Toothed belts pull a gantry carriage along, and each belt end is clamped between two jaws. This is the jaw on the belt's smooth back, fixed to the carriage's upright cheek plate. The belt is 40 mm wide with 14 mm pitch, and its centre line runs 32 mm from the cheek.

The opposite jaw grips six teeth over a length of 84 mm. Four M6 screws come through it, 52 mm apart across the belt and 42 mm apart along it, and must find their thread here, so that a belt can be changed from above. The clamp reaches up to 11 mm past the cheek's end. Belt tension reaches 4.4 kN and changes with every start and stop. Each machine has eight clamps, so 96 pieces a year.

The jaw is a short bracket as well as a clamp. It is a block of S235 flat bar, 64 x 84 x 15 mm, welded to the cheek along its 84 mm edge.

Half of the 64 mm width is the 32 mm from cheek to belt centre, so the jaw is symmetrical about the belt. The 84 mm length backs all six gripped teeth. The pull of 4.4 kN on a 32 mm lever gives 141 N m; at least 73 mm of the edge lies on the cheek, so that is 141,000 / (15 x 73²/6) = 11 MPa in the steel of the jaw.

The 15 mm thickness gives the M6 screws 2.5 diameters of thread. Their 52 mm spacing leaves 3 mm between each screw and the belt's edge, but also only 3 mm of steel outside the thread, so the holes are drilled accurately. The jaw isn't welded along its whole edge: a fillet with a 3 mm throat is 4.2 mm wide and would run into the two threads beside the cheek, which start 3 mm from it. The weld leaves out 12 mm at each of these threads, above and below, and goes round both ends of the joint; a comment in the program says so, as welds aren't drawn. The two end fillets alone, 15 mm high and at least 73 mm apart, take the 141 N m at 141,000 / (73 x 15 x 3) = 43 MPa. The runs between them, at least 49 mm above and 49 mm below, take the pull itself at 4,400 / (2 x 49 x 3) = 15 MPa. The face stays flat, as the belt's back has no teeth.

The part in CadQuery (millimetres):

```python
"""Fixed jaw."""

import cadquery as cq

BELT_PITCH = 14
JAW, JAW_SCREWS = (64, 6 * BELT_PITCH, 15), (52, 3 * BELT_PITCH)

# The weld to the cheek, a fillet with a 3 mm throat, leaves out 12 at each of the two threads beside it, above and below, and goes round both ends
jaw = (
    cq.Workplane("XZ")
    .box(*JAW)
    .faces("<Y")
    .workplane()
    .rarray(*JAW_SCREWS, 2, 2)
    .hole(6)
)

result = jaw
```
